Job: carry heat from two TO-220 devices, 14.5 W together, into a case wall, and hold the edge of their circuit board.

Take the origin on the wall, x along it, y towards the board, z away from the wall.
- Wall screws, M3, come through the wall at x = ±35.25, y = 0 and reach 7 mm past it.
- The board's face is at y = 16.9. It has 3.2 mm holes at x = -70, 0 and 70, z = 6.5, for M3 x 10 screws.
- A guide rib on the wall, 2 high, runs the whole length from y = 15.2 to 16.7.
- The devices sit on the side away from the wall, with M3 screws at x = -25.25 and 45.25, y = 0. Each has an insulating bush whose 3.6 mm spigot stands 0.9 mm proud of the thermal pad.

Room: x ±83, y down to -6, z up to 12. The assembly slides in along x. The part must also be earthed, through the board. 800 a year.

Heat and earth both pass through this part's faces, so it is bare 6063-T6, sawn from 20 x 10 mm flat bar to 160 mm and then milled, drilled and tapped.

The 10 mm thickness gives the wall screws their full 7 mm of thread. It also leaves 2 mm of metal between the board's screw holes and the device face. Those three holes are tapped 10 mm deep into the edge that meets the board.

A rebate 2.5 x 2.5 mm along that edge clears the guide rib by 0.5 mm in height and 0.8 mm at its side. The rest of the wall face stays flat, for contact.

Each device hole starts with a recess, 3.8 mm wide and 1.5 mm deep. It takes the bush's spigot, so the insulation carries on past the pad and the bush doesn't bottom. The end edges on the wall side have 1 mm chamfers, to ride along the wall without catching.

The part in FreeCAD (millimetres):

```python
"""Heat bar. The origin lies on the wall, between the two screws; y runs toward the board."""

import FreeCAD as App
import Part
from FreeCAD import Vector

HEIGHT = 90
RAIL_W = 18
SLOT_OFF = (HEIGHT - RAIL_W) / 2
M3 = 3
M3_PITCH = 0.5
TAP_DEPTH = 10
M3_CORE = M3 - M3_PITCH
BOARD_T = 1.6
PILLAR_L = 35
GUIDE_OFF = (PILLAR_L + BOARD_T) / 2
GUIDE_H = 2
BAR_SCREW_X = (-37, 33.5)
BAR_SPAN = BAR_SCREW_X[1] - BAR_SCREW_X[0]
BAR_L, BAR_H, BAR_T, BAR_CHAMFER, REBATE_W, REBATE_DEPTH = 160, 20, 10, 1, 2.5, GUIDE_H + 0.5
FIX_PITCH, FIX_OFF, DEVICE_OFF = 70, 6.5, 10
HOLE_RISE = SLOT_OFF - GUIDE_OFF - BOARD_T / 2
RECESS_D = 3.8
RECESS_DEPTH = 1.5

bar = Part.makeBox(BAR_L, BAR_H, BAR_T, Vector(-BAR_L / 2, HOLE_RISE - BAR_H, 0))
end_edges = [e for e in bar.Edges
             if e.CenterOfMass.z < 0.01 and abs(e.CenterOfMass.x) > BAR_L / 2 - 0.01]
bar = bar.makeChamfer(BAR_CHAMFER, end_edges)

# room for the guide
bar = bar.cut(Part.makeBox(BAR_L, REBATE_W, REBATE_DEPTH,
                           Vector(-BAR_L / 2, HOLE_RISE - REBATE_W, 0)))

holes = []
for x in (-BAR_SPAN / 2, BAR_SPAN / 2):
    holes.append(Part.makeCylinder(M3 / 2, BAR_T, Vector(x, 0, 0)))
    holes.append(Part.makeCylinder(M3 / 2, BAR_T, Vector(x + DEVICE_OFF, 0, 0)))
    holes.append(Part.makeCylinder(RECESS_D / 2, RECESS_DEPTH,
                                   Vector(x + DEVICE_OFF, 0, BAR_T - RECESS_DEPTH)))
for x in (-FIX_PITCH, 0, FIX_PITCH):
    top = Vector(x, HOLE_RISE, FIX_OFF)
    holes.append(Part.makeCylinder(M3 / 2, TAP_DEPTH, top, Vector(0, -1, 0)))
    holes.append(Part.makeCylinder(M3_CORE / 2, TAP_DEPTH + 2, top, Vector(0, -1, 0)))
for hole in holes:
    bar = bar.cut(hole)

result = bar.removeSplitter()
Part.show(result)
```
